This is the body of a robot's camera yoke. It joins two side arms to a turning table and houses the tilt motor. 100 a year, outdoors.

Datum: the motor's axis, midway between the arms, x to the right.
- The arms' inner faces are 62 mm apart. Each arm has three M3 screws on a 37 mm circle about the axis, the first straight up.
- The motor is 28 mm across and 60 mm long. It is fixed to the left arm and slides in with it. Its terminals are 22 mm right of the middle, underneath.
- The table is a 72 mm round, its top 24 mm below the axis. Four M3 screws come up through it at x ±24, 11.5 mm either side of the axis, and reach 7 mm above it.
- The motor's wires come up through the middle of the table.

The load is light: a 330 g camera and its arms, shaken on stairs.

The shape follows from the motor: a 44 mm round with a 30 mm bore, which leaves 1 mm round the motor so that it slides in on its arm. The wall is 7 mm. The end screws' circle runs down its middle, so each M3 thread has 2 mm of metal on either side.

Under the round a 30 mm wide foot reaches down to the table. It is just wide enough for the four table threads, and 8.5 mm radii blend it into the barrel.

A slot, 12 mm wide, opens the foot into the bore from x -7.5 to 28. The wires rise in the middle and run along it to the terminals, without passing outside.

I mill it from a 6061-T6 block, half the length from each end, since the bore and both sets of end threads are reached that way. The slot is cut from below.

CAD program (build123d, mm):

```python
"""Tilt barrel. The motor's axis lies along z, which is the brief's x, to the right; y is up."""

from math import cos, dist, radians, sin
from build123d import *

PITCH = {2: 0.4, 3: 0.5, 4: 0.7, 5: 0.8, 6: 1, 8: 1.25}
TABLE_Z = 450
TILT_MOTOR_Z = 474
YOKE_HALF = 31
TABLE_SCREWS = [(x, y) for x in (-24, 24) for y in (-11.5, 11.5)]
CUT = Mode.SUBTRACT
DOWN = (Align.CENTER, Align.CENTER, Align.MAX)


def polar(r, angle, centre=(0, 0)):
    return (centre[0] + r * cos(radians(angle)), centre[1] + r * sin(radians(angle)))


def bolt_circle(pcd, count, start=0, centre=(0, 0)):
    return [polar(pcd / 2, start + 360 * k / count, centre) for k in range(count)]


def on(side, level, points=((0, 0),)):
    """Places on the face that looks toward side ("+Z", "-X", ...); points give the other two coordinates."""
    axis, normal = "XYZ".index(side[1]), [0, 0, 0]
    normal[axis] = 1 if side[0] == "+" else -1
    across = (0, 1, 0) if axis == 0 else (1, 0, 0)
    return [Plane((*p[:axis], level, *p[axis:]), across, tuple(normal)).location for p in points]


def holes(places, d, depth):
    with Locations(*places):
        Cylinder(d / 2, depth, align=DOWN, mode=CUT)


def tapped(places, m, depth):
    """A blind thread, drilled two pitches deeper."""
    holes(places, m, depth)
    holes(places, round(m - PITCH[m], 1), depth + 2 * PITCH[m])


def slab(outline, z, mode=Mode.ADD, plane=Plane.XY):
    """Extrudes an outline between two levels of a plane."""
    extrude(plane.offset(z[0]) * outline, z[1] - z[0], dir=plane.z_dir, mode=mode)


def rect(x, y, r=0):
    with BuildSketch(mode=Mode.PRIVATE) as sketch, Locations(((x[0] + x[1]) / 2, (y[0] + y[1]) / 2)):
        RectangleRounded(x[1] - x[0], y[1] - y[0], r) if r else Rectangle(x[1] - x[0], y[1] - y[0])
    return sketch.sketch


def disc(d, at=(0, 0)):
    with BuildSketch(mode=Mode.PRIVATE) as sketch, Locations(at):
        Circle(d / 2)
    return sketch.sketch


def blend(*outlines, less=(), fillets=()):
    """Outlines joined into one; fillets are (radius, a point near each corner, ...)."""
    with BuildSketch(mode=Mode.PRIVATE) as sketch:
        add(list(outlines))
        if less:
            add(list(less), mode=CUT)
        for radius, *corners in fillets:
            fillet([min(sketch.vertices(), key=lambda v: dist((v.X, v.Y), corner)) for corner in corners], radius)
    return sketch.sketch


BARREL_SCREWS = bolt_circle(37, 3, 90)

foot = TABLE_Z - TILT_MOTOR_Z
with BuildPart() as part:
    slab(blend(disc(44), rect((-15, 15), (foot, 0)), fillets=[(8.5, (-15, -16), (15, -16))]), (-YOKE_HALF, YOKE_HALF))
    holes(on("+Z", YOKE_HALF), 30, 2 * YOKE_HALF)
    slab(rect((-6, 6), (-7.5, 28), 4.5), (12, -foot), CUT, Plane.XZ)
    tapped(on("+Z", YOKE_HALF, BARREL_SCREWS) + on("-Z", -YOKE_HALF, BARREL_SCREWS), 3, 7.5)
    tapped(on("-Y", foot, [(y, x) for x, y in TABLE_SCREWS]), 3, 8)

result = part.part
```
